- Closes the palm side of a robot hand's forearm and comes off sideways for repairs. 100 a year.
- Datum: forearm axis z, with z = 0 on the base's lip, 63 mm across; y points to the palm side.
- Base disc above the lip: 59.6 mm across, 6 mm high, radial M2 threads at z = 3, 45° either side of y.
- Mast: flat face at y = 6, with an M2 thread at x = 0, z = 89.
- The opposite half meets this one at y = 0.
- Power socket: axis at x = 0, z = 21, pointing along y. Its nut is 18 mm across flats and reaches y = 28.5; the plug comes from outside.
- Inside, a circuit board ends at z = 85. Two plugs on its upper edge reach z = 86.2, and their wires run on upward; they leave x = -3 to 5 free. Nothing else on this side lies beyond 29.3 mm from the axis.
- Above, a tilting collar's rim comes down to z = 118.6; a 25 mm finger gap must remain.
- A cloth cuff for 63 mm is tied round the outside at z = 78 to 83.
- Dry rooms, knocks, no steady load.

The finger gap sets the height: 118.6 - 25 leaves 93.6 mm, and I make the tube 93 mm high. The outside is 63 mm across, flush with the lip and right for the cuff. A wall of 1.6 mm leaves 0.1 mm round the base disc.

At 100 a year a mould for a half tube with an inward pillar does not pay, so it is printed in resin, face up, with the supports inside where their marks don't show.

Two countersunk M2 screws hold the lower end. The upper end would flap under the cuff's tie, so a 6.6 mm pillar runs in to the mast's face, just above the board and 0.8 mm clear of the nearer plug. Its screw sits down a 4.4 mm bore on a floor 2 mm thick. The pillar flares to about 16 mm where it meets the wall, which spreads a knock. The seam edge stops 0.15 mm short of the middle plane. A 21.6 mm window clears the nut's 20.8 mm corners.

CAD program (FreeCAD, mm):

```python
"""Forearm front cover. The origin lies further up the hand: the base's lip, z = 0 in the brief, is z = -159 here."""

import math
import FreeCAD as App
import Part
from FreeCAD import Vector

CLEAR = {1.6: 1.8, 2: 2.4, 2.5: 2.7, 3: 3.4, 4: 4.5, 6: 6.6}
SUNK_HEAD = {1.6: 3, 2: 3.8}  # countersunk screws with a cross recess
SEAM_GAP = 0.3
WRIST_EAR_R = 6
BASE_Z = -153
BASE_T = 6
TUBE_D, TUBE_WALL, TUBE_TOP = 63, 1.6, -66
PILLAR_Z, PILLAR_D, PILLAR_FLOOR, PILLAR_ROOT = -70, 6.6, 2, (18, 8)  # its root: across, and long
INLET_Z, INLET_Y, INLET_WINDOW = -138, 24.5, 21.6
RADIAL = (45, 135, 225, 315)
OVER = 1  # cutters start this far outside the face


def sin(angle):
    return math.sin(math.radians(angle))


def cos(angle):
    return math.cos(math.radians(angle))


def tan(angle):
    return math.tan(math.radians(angle))


def hole(at, way, d, depth):
    """A hole from a face inward."""
    return Part.makeCylinder(d / 2, depth + OVER, at - way * OVER, way)


def sunk(at, way, size, depth):
    """The hole for a countersunk screw."""
    d, mouth = size + 0.2, SUNK_HEAD[size]
    head = Part.makeCone(mouth / 2 + OVER, d / 2, (mouth - d) / 2 + OVER, at - way * OVER, way)
    return head.fuse(hole(at, way, d, depth))


def radial(r, z, angle):
    """A point on a round face, and the way inward from it."""
    return Vector(r * cos(angle), r * sin(angle), z), Vector(-cos(angle), -sin(angle), 0)


side = 1

r, bottom, seat = TUBE_D / 2, BASE_Z - BASE_T, side * WRIST_EAR_R
length = TUBE_TOP - bottom

profile = Part.makePolygon([
    Vector(r - TUBE_WALL, 0, bottom + 0.5),
    Vector(r - TUBE_WALL + 0.5, 0, bottom),
    Vector(r, 0, bottom),
    Vector(r, 0, TUBE_TOP - 0.5),
    Vector(r - 0.5, 0, TUBE_TOP),
    Vector(r - TUBE_WALL, 0, TUBE_TOP),
    Vector(r - TUBE_WALL, 0, bottom + 0.5),
])
tube = Part.Face(profile).revolve(Vector(0, 0, 0), Vector(0, 0, 1), 360)
half_space = Part.makeBox(
    2 * TUBE_D, TUBE_D, length + 2,
    Vector(-TUBE_D, side * (SEAM_GAP + TUBE_D) / 2 - TUBE_D / 2, bottom - 1),
)
cover = tube.common(half_space)

# the pillar to the mast flares into the wall
root_r = 3
corner = Vector(PILLAR_D / 2, side * (r - PILLAR_ROOT[1]), PILLAR_Z)
rim = Vector(PILLAR_ROOT[0] / 2, side * r, PILLAR_Z)
back, on = Vector(0, -side, 0), (rim - corner).normalize()
half = math.degrees(back.getAngle(on)) / 2
arc_start = corner + back * (root_r / tan(half))
arc_end = corner + on * (root_r / tan(half))
crown = corner + (back + on).normalize() * (root_r / sin(half) - root_r)
foot, foot_edge = Vector(0, seat, PILLAR_Z), Vector(PILLAR_D / 2, seat, PILLAR_Z)
top = Vector(0, side * r, PILLAR_Z)
profile = Part.Wire([
    Part.LineSegment(foot, foot_edge).toShape(),
    Part.LineSegment(foot_edge, arc_start).toShape(),
    Part.Arc(arc_start, crown, arc_end).toShape(),
    Part.LineSegment(arc_end, rim).toShape(),
    Part.LineSegment(rim, top).toShape(),
    Part.LineSegment(top, foot).toShape(),
])
pillar = Part.Face(profile).revolve(foot, Vector(0, 1, 0), 360)
pillar = pillar.common(Part.makeCylinder(r - TUBE_WALL / 2, length, Vector(0, 0, bottom)))
cover = cover.fuse(pillar).removeSplitter()

cover = cover.cut(hole(top, Vector(0, -side, 0), 4.4, r - WRIST_EAR_R - PILLAR_FLOOR))
cover = cover.cut(hole(foot, Vector(0, side, 0), CLEAR[2], PILLAR_FLOOR))
for angle in RADIAL[:2] if side > 0 else RADIAL[2:]:
    cover = cover.cut(sunk(*radial(r, BASE_Z - BASE_T / 2, angle), 2, TUBE_WALL + 0.2))
if side > 0:
    cover = cover.cut(Part.makeCylinder(INLET_WINDOW / 2, r - INLET_Y + OVER, Vector(0, INLET_Y, INLET_Z), Vector(0, 1, 0)))

result = cover.removeSplitter()
Part.show(result)
```
